- Gives a small servo its metallic colour. New colours must not need new moulds.
- Surrounds a plastic body of 38.26 x 18.76 mm with 1 mm corner radii, which tapers slightly downward. It is pushed on from below and glued.
- Sits in a 16 mm gap between a band above and a bottom cover below, both 38.5 x 19 mm. Datum: top face of the bottom cover.
- Screws clamp those two plastic parts together; the sleeve must not take their force.
- A rubber lead grommet crosses the middle of one short end. Its neck is 6.2 mm wide and reaches 3.2 mm above the datum.
- The servo enters a 40 x 20 mm opening.
- Handled, dusty and damp; no working load.
- 100,000 a year.

Colour is the whole job, so the metal can be thin. I take 0.2 mm aluminium strip, which anodises in many colours and wraps round a mandrel without a mould.

The finished ring measures 38.7 x 19.2 mm. It stands 0.1 mm proud of the neighbouring plastic and still passes the opening. Its inside leaves 0.02 mm on each side at the top of the body, enough to push on and glue.

The strip is 15.8 mm high. The 0.2 mm left in the gap lets the plastic faces meet before the screws can squeeze the sleeve.

The ends meet in a 0.2 mm butt seam in the middle of the grommet's end. Each end of the strip carries half of the 6.2 mm notch, so the seam is only visible above the lead.

The model, in build123d:

```python
"""Sleeve. z = 0 is its lower edge, 0.2 mm above the top face of the bottom cover."""

from build123d import *

CASE_L = 38.5
CASE_W = 19
SLEEVE_H = 16
SLEEVE_PROUD, SLEEVE_R = 0.1, 1.1
SLEEVE_T, SLEEVE_GAP, SLEEVE_SHORT = 0.2, 0.2, 0.2  # strip, butt seam and end play
SLEEVE_L, SLEEVE_W = CASE_L + 2 * SLEEVE_PROUD, CASE_W + 2 * SLEEVE_PROUD
NOTCH_W = 5.8
NOTCH_H = 3
GROMMET_SQUEEZE = 0.2  # the plastic body's notch, 5.8 x 3, squeezes the neck by this on each side; the sleeve's notch does not
NECK_W = NOTCH_W + 2 * GROMMET_SQUEEZE
SLEEVE_NOTCH_H = NOTCH_H + GROMMET_SQUEEZE - SLEEVE_SHORT
UP = (Align.CENTER, Align.CENTER, Align.MIN)

with BuildPart() as sleeve:
    with BuildSketch():
        RectangleRounded(SLEEVE_L, SLEEVE_W, SLEEVE_R)
        RectangleRounded(SLEEVE_L - 2 * SLEEVE_T, SLEEVE_W - 2 * SLEEVE_T, SLEEVE_R - SLEEVE_T, mode=Mode.SUBTRACT)
    extrude(amount=SLEEVE_H - SLEEVE_SHORT)  # short, so that the screws clamp the case alone
    with Locations((-SLEEVE_L / 2, 0)):  # butt seam and the grommet's notch
        Box(2, SLEEVE_GAP, SLEEVE_H, align=UP, mode=Mode.SUBTRACT)
        Box(2, NECK_W, SLEEVE_NOTCH_H, align=UP, mode=Mode.SUBTRACT)

result = sleeve.part
```
